Please design the top of the spinning bell on a small drone motor. It joins shaft, magnet ring and propeller, and should let air through to the windings. Take the magnet ring's top face as zero, up positive.

- Magnet ring: steel, 15.8 mm outside, 14.4 mm bore, 3.4 mm high.
- Magnets: twelve, evenly spaced against the bore, 3 mm wide and 1 mm thick, tops at −0.8. They need spacing while the glue sets.
- Shaft: a 2.25 mm collar ends at +0.3; above it the shaft is 2.015 mm up to +3.0, then 1.5 mm.
- Fixed parts inside: a 12 mm stator core up to −1.0, a 5 mm tube up to 0, and windings up to −0.2 within a radius of 5.5 mm.
- Propeller: 10 mm hub, underside at +3.1, with two M2 screw holes 5 mm apart.

It carries 5.9 mN m and 0.8 N of lift, and can reach 48,000 rpm with no propeller on. Yearly need: 4,800.

At 48,000 rpm everything must run true, so the spigot, recess and shaft hole are turned and reamed in one chucking, in 7075-T6. Spokes and magnet comb are milled afterwards.

The spigot is 14.44 mm, nominally 0.04 tight in the ring, and goes 0.8 mm in. Below it a comb 0.5 mm deep has twelve gaps of 3.05 mm, which take the magnets' upper ends and space them while the glue sets.

The shaft is pressed into a 2 mm hole through a hub 2.8 mm tall, up to the collar. The hub is 8.2 mm across, and its top is the propeller's seat. Four M2 threads on a 5 mm circle let a screwed propeller go on in four positions.

Five spokes, 1.2 mm wide and 0.8 mm thick, join hub to rim and leave wide openings for air. Their underside is at +0.3, which clears the windings by 0.5 mm. The openings have 0.85 mm corner radii, so a small end mill cuts them.

The part in CadQuery (millimetres):

```python
"""Bell cap. z = 0 lies 6.7 below the magnet ring's top face, which is at SEAM_Z; up is positive."""

import cadquery as cq

M2 = 2
LEAD_IN = 0.15
BELL_D, RING_BORE, RING_Z, RING_H = 15.8, 14.4, 3.3, 3.4
MAGNETS = 12
MAGNET_T = 1
MAGNET_ARC = 24
SEAM_Z = RING_Z + RING_H
SPIGOT_D, SPIGOT_H, CAP_BORE, CAP_ROOF = 14.44, 0.8, 13.2, 7
COMB_H, COMB_GAP = 0.5, 3.05  # teeth on the spigot space the magnets, which are magnetised after gluing
RIM_TOP, RIM_BORE, SPOKE_TOP, SPOKES, SPOKE_W, VENT_R = 8.3, 14.3, 7.8, 5, 1.2, 0.85
SEAT_D, SEAT_Z, PROP_PCD = 8.2, 9.8, 5
CAP_HOLE = 2


def cap_vents():
    return (
        cq.Workplane("XY")
        .circle(CAP_BORE / 2)
        .circle(SEAT_D / 2)
        .extrude(SEAT_Z)
        .polarArray(BELL_D / 2, 0, 360, SPOKES)
        .rect(BELL_D / 2, SPOKE_W)
        .cutBlind(SEAT_Z)
        .edges("|Z")
        .fillet(VENT_R)
    )


PROP_HOLES = [(PROP_PCD / 2, 0), (0, PROP_PCD / 2), (-PROP_PCD / 2, 0), (0, -PROP_PCD / 2)]

vents, low = cap_vents(), SEAM_Z - SPIGOT_H
comb = (
    cq.Workplane("XY", origin=(0, 0, low))
    .polarArray(RING_BORE / 2, MAGNET_ARC / 2, 360, MAGNETS)
    .rect(2 * MAGNET_T, COMB_GAP)
    .extrude(-COMB_H)
)
prop_holes = cq.Workplane("XY").pushPoints(PROP_HOLES).circle(M2 / 2).extrude(2 * SEAT_Z)

cap = (
    cq.Workplane("XZ")
    .polyline([
        (CAP_HOLE / 2, CAP_ROOF), (CAP_BORE / 2, CAP_ROOF), (CAP_BORE / 2, low - COMB_H), (SPIGOT_D / 2 - LEAD_IN, low - COMB_H), (SPIGOT_D / 2, low),
        (SPIGOT_D / 2, SEAM_Z), (BELL_D / 2 - LEAD_IN, SEAM_Z), (BELL_D / 2, SEAM_Z + LEAD_IN), (BELL_D / 2, RIM_TOP), (RIM_BORE / 2, RIM_TOP),
        (RIM_BORE / 2, SPOKE_TOP), (SEAT_D / 2, SPOKE_TOP), (SEAT_D / 2, SEAT_Z), (CAP_HOLE / 2, SEAT_Z),
    ])
    .close()
    .revolve(360, (0, 0, 0), (0, 1, 0))
    .cut(vents)
    .cut(comb)
    .cut(prop_holes)
)

result = cap
```
